Background: the gear case of a satellite's solar-array drive needs an end plate that also carries the motor and the angle sensors.

Requirements, in mm from the output shaft's axis:
- The case's rim lies between radius 137 and 145, with six M4 threads at radius 141, at 30° and every 60° on. Two dowels of 4 stand at 60 and 240°.
- The motor's axis is at 117, at 0°. It has a spigot of 60 × 1 and four M4 screws 34 from its axis. Its pinion, 36 over the tips, must pass through.
- The gears need this distance true to a few hundredths.
- Sensors and slip rings stack on the output axis, with a spigot of 88 × 1 and four M4 screws at radius 49. A shaft of 32 turns inside.
- Motor and stack weigh 3.3 kg; launch gives 6 g.
- Eight are needed a year.

Gear mesh decides this part. Motor and sensor stack each sit in a shallow register, 1.2 deep for their spigots of 1, and both registers are milled in the same set-up. Their distance of 117 then depends on the machine, not on screw holes.

The plate is 6061-T6, 6 thick. The motor's screws grip 5 of thread in it and the stack's 6, at least 1.25 times the diameter, so no nuts are needed inside the gear case. At 6 g they pull with about 195 N, which is little for this plate.

A disc of radius 147 covers the rim. A lobe of radius 42 round the motor's axis covers its flange, blended in with fillets of 12. Two bores of 38 let the pinion through with 1 all round, and the shaft with 3.

The dowel holes are reamed together with the case's, centred on a mandrel, so cover and case stay a pair.

The model, in build123d:

```python
"""Drive cover."""

import math
from collections import namedtuple
from build123d import *

def sin(angle):
    return math.sin(math.radians(angle))


def cos(angle):
    return math.cos(math.radians(angle))


def around(radius, count, start=0):
    """Points on a pitch circle."""
    return [(radius * cos(start + 360 * k / count), radius * sin(start + 360 * k / count)) for k in range(count)]


Drilled = namedtuple("Drilled", "at along d depth tapped through reamed", defaults=(False,))
PITCH = {3: 0.5, 4: 0.7, 5: 0.8, 6: 1, 8: 1.25, 12: 1.75, 24: 1.5}
CLEAR = {3: 3.4, 4: 4.5, 5: 5.5, 6: 6.6, 8: 9, 12: 13.5}
TAP_DRILL = {3: 2.5, 4: 3.3, 5: 4.2, 6: 5, 8: 6.8, 12: 10.2, 24: 22.5}
UP, DOWN = (0, 0, 1), (0, 0, -1)
FROM_BASE = (Align.CENTER, Align.CENTER, Align.MIN)


def taps(points, z, along, d, depth, through=False):
    return [Drilled((x, y, z), along, d, depth, True, through) for x, y in points]


def bores(points, z, along, d, depth):
    return [Drilled((x, y, z), along, d, depth, False, True) for x, y in points]


def reams(points, z, along, d, depth, through=True):
    return [Drilled((x, y, z), along, d, depth, False, through, True) for x, y in points]


MODULE = 1
WHEEL_TEETH = 200
PINION_TEETH = 34
GEAR_CENTRES = MODULE * (WHEEL_TEETH + PINION_TEETH) / 2
DRIVE_R = 145
DRIVE_COVER_T = 6
DRIVE_COVER_BOLTS = around(141, 6, 30)
SLIP_RING_BOLTS = around(49, 4, 45)
COVER_DOWELS = around(141, 2, 60)
DOWEL = (4, 12)
STACK_PILOT = 88
MOTOR_BOLTS = around(34, 4, 45)
MOTOR_PILOT = 60
COVER_LOBE_R, COVER_BORE, COVER_RECESS = 42, 38, 1.2


def rod(d, z0, z1, at=(0, 0), mode=Mode.ADD):
    with Locations((*at, (z0 + z1) / 2)):
        Cylinder(d / 2, abs(z1 - z0), mode=mode)


def drill(holes):
    """Threads are plain at their major diameter; a blind one has its tap drill's run-out below it, and a blind reamed hole the drill's point."""
    for size in dict.fromkeys(hole[2:] for hole in holes):
        d, depth, tapped, through, reamed = size
        with Locations(*[Plane(Vector(hole.at) - 2 * Vector(hole.along), z_dir=hole.along).location for hole in holes if hole[2:] == size]):
            Cylinder(d / 2, depth + (3 if through else 2), align=FROM_BASE, mode=Mode.SUBTRACT)
            if tapped and not through:
                Cylinder(TAP_DRILL[d] / 2, depth + 2 + 2 * PITCH[d], align=FROM_BASE, mode=Mode.SUBTRACT)
            if reamed and not through:
                with Locations((0, 0, depth + 2)):
                    Cone(d / 2, 0, 0.3 * d, align=FROM_BASE, mode=Mode.SUBTRACT)


COVER_MOTOR_BOLTS = [(GEAR_CENTRES + x, y) for x, y in MOTOR_BOLTS]
COVER_HOLES = bores(DRIVE_COVER_BOLTS, 0, DOWN, CLEAR[4], DRIVE_COVER_T) + taps(COVER_MOTOR_BOLTS + SLIP_RING_BOLTS, 0, DOWN, 4, DRIVE_COVER_T, True) \
    + reams(COVER_DOWELS, 0, DOWN, DOWEL[0] + 0.02, DRIVE_COVER_T)


def cover_outline():
    with BuildSketch() as outline:
        Circle(DRIVE_R + 2)
        with Locations((GEAR_CENTRES, 0)):
            Circle(COVER_LOBE_R)
        fillet([v for v in outline.vertices() if abs(v.Y) > 1], 12)
    return outline.sketch


outline = cover_outline()
with BuildPart() as part:
    extrude(outline, -DRIVE_COVER_T, UP)
    rod(MOTOR_PILOT, -DRIVE_COVER_T, COVER_RECESS - DRIVE_COVER_T, (GEAR_CENTRES, 0), Mode.SUBTRACT)
    rod(STACK_PILOT, -DRIVE_COVER_T, COVER_RECESS - DRIVE_COVER_T, mode=Mode.SUBTRACT)
    drill(bores([(0, 0), (GEAR_CENTRES, 0)], 0, DOWN, COVER_BORE, DRIVE_COVER_T) + COVER_HOLES)

result = part.part
```
